This block carries the lower joints of two legs of a motion platform. Origin: machine axis at floor level; x outward, y sideways, z up, in mm.
- It stands on a steel plate, top at z = 20, free for fixings within x 1,272 to 1,640, y ±310, but for the corners of two tie beams at (1418, ±307).
- Joint centres: (1410, ±146, 196). The legs rise along (−0.433, ±0.441, 0.786) at mid stroke, and along (−0.526, ±0.536, 0.660) when all six are on their lower stops.
- Each joint's 150 mm flange lies square to its leg at mid stroke, 90 below the centre, with a 90 × 3 pilot and eight M12 bolts on 128 mm, at 51°, 77°, 103°, 129° and opposite, from the axis (0.876, 0, 0.483).
- An outrigger plate leans on the back at 63° to the floor, through x = 1637.5, z = 25. Its six M12 screws lie 32 and 79 up the slope, at y = 0 and ±168.
- Cable clips: M6 at (1538, ±296).
- Load: ±25 kN along each leg, and up to 48 kN when it hits an end stop.
- It must return to its exact place after removal, and offer survey points beside each joint.
- 108 a year.

Two seats at compound angles and a sloping back make a poor weldment, so I cast the block in sand, in ductile iron. It is a hollow pyramid with 26 mm walls, open below, on a 22 mm flange with 2° draft and 6 mm fillets. Each seat stands on a 3 mm boss, so the mill cuts only a round face, the pilot recess and eight threads 19 deep. Seven M12 screws hold the flange, in spot faces cut through the casting skin.

If both legs hit their lower stops, where they lie flattest, 2 × 0.526 × 48 = 50.5 kN drives the block outward. I don't leave that to the screws: two 12 mm dowels take it at 25.3 kN / 113 mm² = 224 MPa. One leg alone loads them harder, since it also twists the block. Its 25.3 kN outward and 25.7 kN sideways act 146 and 107 mm off the dowels' middle and make 6.4 kN m, which is 24.8 kN on each dowel at 260 mm apart. The worse dowel bears √((12.6 + 24.8)² + 12.9²) = 39.6 kN, or 350 MPa, and 424 MPa if the other leg pulls with 25 kN meanwhile. Soft pins yield at about 240 MPa, so the dowels must be hardened ones, to ISO 8734; the block stays as drawn. Their holes are reamed through block and plate together, which also brings the block back to its place. Two ribs stiffen the inner foot. Two 8 mm holes beside each seat take survey targets.

The model, in CadQuery:

```python
"""Pedestal block."""

import math
import cadquery as cq

LOW_R, LOW_S, LOW_Z = 1410, 146, 196  # lower joint centres: outward, sideways, up
UP_R, UP_S = 1112, 137  # upper joint centres
LEG = 1697  # between joint centres, at mid stroke
LOW = cq.Vector(LOW_R, LOW_S, LOW_Z)
THIRD = math.radians(60)
LEG_RUN = cq.Vector(
    UP_R * math.cos(THIRD) + UP_S * math.sin(THIRD),
    UP_R * math.sin(THIRD) - UP_S * math.cos(THIRD),
    LOW_Z,
) - LOW
LEG_WAY = (LEG_RUN + cq.Vector(0, 0, math.sqrt(LEG**2 - LEG_RUN.Length**2))).normalized()
PITCH = {3: 0.5, 4: 0.7, 5: 0.8, 6: 1, 8: 1.25, 10: 1.5, 12: 1.75, 14: 2, 16: 2, 20: 2.5}
CLEAR = {3: 3.4, 4: 4.5, 5: 5.5, 6: 6.6, 8: 9, 10: 11, 12: 13.5, 14: 15.5, 16: 17.5, 20: 22}
DOWEL_D = 12
SPOT_FACE = (26, 1.5)
SURVEY_HOLE = (8, 8)  # diameter and depth: two beside each yoke take the targets by which the joints are surveyed


def polar(d, angles):
    return [(d / 2 * math.cos(math.radians(a)), d / 2 * math.sin(math.radians(a))) for a in angles]


def both_sides(points):
    """The points, and their mirror images across x in reverse order: half an outline gives the whole."""
    return list(points) + [(x, -y) for x, y in reversed(points) if y]


YOKE_H = 90  # flange face to joint centre
FLANGE_D = 150
PILOT_D, PILOT_H = 90, 3  # the recess that takes a yoke's pilot
YOKE_BOLTS = polar(128, [a + half for half in (0, 180) for a in (51, 77, 103, 129)])  # M12 hexagon bolts: a ring spanner reaches them under the other yoke's ears
FLOOR_T, FLOOR_CORNER = 20, 12
BLOCK_T, BLOCK_WALL, BLOCK_BOSS, BLOCK_DRAFT, CAST_FILLET = 22, 26, 3, 2, 6  # draft and fillets are those of a sand casting
BLOCK_OUTLINE = both_sides([(1635, 308), (1450, 308), (1280, 210)])
BLOCK_BOLTS = both_sides([(1608, 284), (1468, 287), (1303, 187), (1303, 0)])  # M12
BLOCK_DOWELS, BLOCK_SURVEY = both_sides([(1303, 130)]), [(68, -88), (-68, 88)]
BUNDLE_SCREWS = both_sides([(1538, 296)])  # M6; one casting serves left and right
BLOCK_FRONT, BLOCK_SIDE, BLOCK_APEX, BLOCK_EAVES = 1330, 262, (1518, 222), (1586, 126)
BLOCK_RIBS, RIB_T, RIB_FILLET = (-75, 75), 12, 2.5
BACK_AT, BACK_SLOPE = (1637.5, 25), math.radians(63)  # the sloping face that the outrigger is bolted to
CHEEK_BOLTS = [(up, y) for up in (32, 79) for y in (-168, 0, 168)]  # M12: up the slope, sideways


def level(z):
    return cq.Plane(origin=(0, 0, z), xDir=(1, 0, 0), normal=(0, 0, 1))


def offset(plane, d):
    return cq.Plane(plane.origin + plane.zDir * d, plane.xDir, plane.zDir)


def drill(plane, points, d, depth):
    """Cutters for round holes that run down from a plane."""
    return cq.Workplane(plane).pushPoints(points).circle(d / 2).extrude(-depth)


def tap(plane, points, d, depth):
    """Blind threads, with the drill's hole two pitches deeper."""
    return drill(plane, points, d, depth).union(drill(plane, points, d - PITCH[d], depth + 2 * PITCH[d]))


def flipped(v):
    return cq.Vector(v.x, -v.y, v.z)


def low_seat(centre, way):
    """The face under a yoke: z along its leg, x along the fixed yoke's pins, which lie in a radial plane."""
    return cq.Plane(centre - way * YOKE_H, cq.Vector(way.z, 0, -way.x), way)


LOW_SEATS = [low_seat(LOW, LEG_WAY), low_seat(flipped(LOW), flipped(LEG_WAY))]
BACK = cq.Plane(
    origin=(BACK_AT[0], 0, BACK_AT[1]),
    xDir=(-math.cos(BACK_SLOPE), 0, math.sin(BACK_SLOPE)),
    normal=(math.sin(BACK_SLOPE), 0, math.cos(BACK_SLOPE)),
)


def beyond(plane):
    """All that lies in front of a plane."""
    return cq.Workplane(plane).rect(4000, 4000).extrude(2000)


def wedge(faces, z, inset=0, over=0):
    """What lies above height z and behind all these planes, each moved in by `inset`."""
    solid = cq.Workplane("XY", origin=(1300, 0, z - over)).box(1000, 1000, 400, centered=(True, True, False))
    for face in faces:
        solid = solid.cut(beyond(offset(face, -inset)))
    return solid


def hollow(faces, z, wall):
    """The room under a casting's faces."""
    return wedge(faces, z, wall, over=30).edges("not <Z").fillet(CAST_FILLET)


def rib(x0, x1, z0, z1, y):
    """A triangular rib whose foot runs from x0 to x1 and whose top is over x0."""
    return (
        cq.Workplane("XY", origin=((x0 + x1) / 2, y, z0))
        .rect(abs(x1 - x0), RIB_T + 3)
        .workplane(offset=z1 - z0)
        .center((x0 - x1) / 2, 0)
        .rect(2, RIB_T - 3)
        .loft()
    )


def pedestal_faces():
    top = FLOOR_T + BLOCK_T
    return [
        *(offset(seat, -BLOCK_BOSS) for seat in LOW_SEATS),
        cq.Plane(origin=(0, BLOCK_SIDE, top), normal=(0, 1, 0.4)),
        cq.Plane(origin=(0, -BLOCK_SIDE, top), normal=(0, -1, 0.4)),
        cq.Plane(
            origin=(BLOCK_APEX[0], 0, BLOCK_APEX[1]),
            normal=(BLOCK_APEX[1] - BLOCK_EAVES[1], 0, BLOCK_EAVES[0] - BLOCK_APEX[0]),
        ),
        cq.Plane(origin=(BLOCK_FRONT, 0, top), normal=(-1, 0, 0.1)),
    ]


def pedestal_room():
    return hollow([*pedestal_faces(), BACK], FLOOR_T, BLOCK_WALL)


def pedestal_body():
    """A pyramid on a flange."""
    top = FLOOR_T + BLOCK_T
    outline = (
        cq.Sketch()
        .face(cq.Wire.makePolygon([cq.Vector(x, y, 0) for x, y in BLOCK_OUTLINE], close=True))
        .vertices()
        .fillet(FLOOR_CORNER)
    )
    # the inside corners where the body rises from its flange
    foot = cq.selectors.BoxSelector(
        (BLOCK_FRONT - 5, -BLOCK_SIDE - 3, top - 1), (BACK_AT[0], BLOCK_SIDE + 3, top + 1), boundingbox=True
    )
    block = (
        cq.Workplane("XY", origin=(0, 0, FLOOR_T))
        .placeSketch(outline)
        .extrude(BLOCK_T, taper=BLOCK_DRAFT)
        .union(wedge(pedestal_faces(), top))
        .cut(beyond(BACK))
        .edges(foot)
        .fillet(CAST_FILLET)
    )
    for seat in LOW_SEATS:
        block = block.union(
            cq.Workplane(
                obj=cq.Solid.makeCone(
                    FLANGE_D / 2 + BLOCK_BOSS,
                    FLANGE_D / 2,
                    BLOCK_BOSS,
                    seat.origin - seat.zDir * BLOCK_BOSS,
                    seat.zDir,
                )
            )
        )
    for y in BLOCK_RIBS:
        # where the rib meets the front and the fillet at its foot
        root = cq.selectors.BoxSelector(
            (BLOCK_FRONT - 10, y - RIB_T, top - 1), (BLOCK_FRONT + 10, y + RIB_T, top + 31), boundingbox=True
        )
        block = (
            block.union(rib(BLOCK_FRONT + 8, BLOCK_FRONT - 40, top, top + 30, y))
            .edges(root)
            .fillet(RIB_FILLET)
        )
    return block


block = pedestal_body().cut(pedestal_room())
for seat, k in zip(LOW_SEATS, (1, -1)):
    # the pilot recess and eight threads that take a yoke
    block = block.cut(drill(seat, [(0, 0)], PILOT_D, PILOT_H)).cut(tap(seat, YOKE_BOLTS, 12, 19))
    block = block.cut(drill(offset(seat, -BLOCK_BOSS), [(x, k * y) for x, y in BLOCK_SURVEY], *SURVEY_HOLE))

# spot-faced holes for the block's M12 screws
flange_top = level(FLOOR_T + BLOCK_T)
block = block.cut(drill(flange_top, BLOCK_BOLTS, CLEAR[12], BLOCK_T))
block = block.cut(drill(offset(flange_top, CAST_FILLET), BLOCK_BOLTS, SPOT_FACE[0], SPOT_FACE[1] + CAST_FILLET))
block = block.cut(drill(flange_top, BLOCK_DOWELS, DOWEL_D, BLOCK_T))
block = block.cut(drill(flange_top, BUNDLE_SCREWS, 6, BLOCK_T))
block = block.cut(tap(BACK, CHEEK_BOLTS, 12, 18))

result = block
```
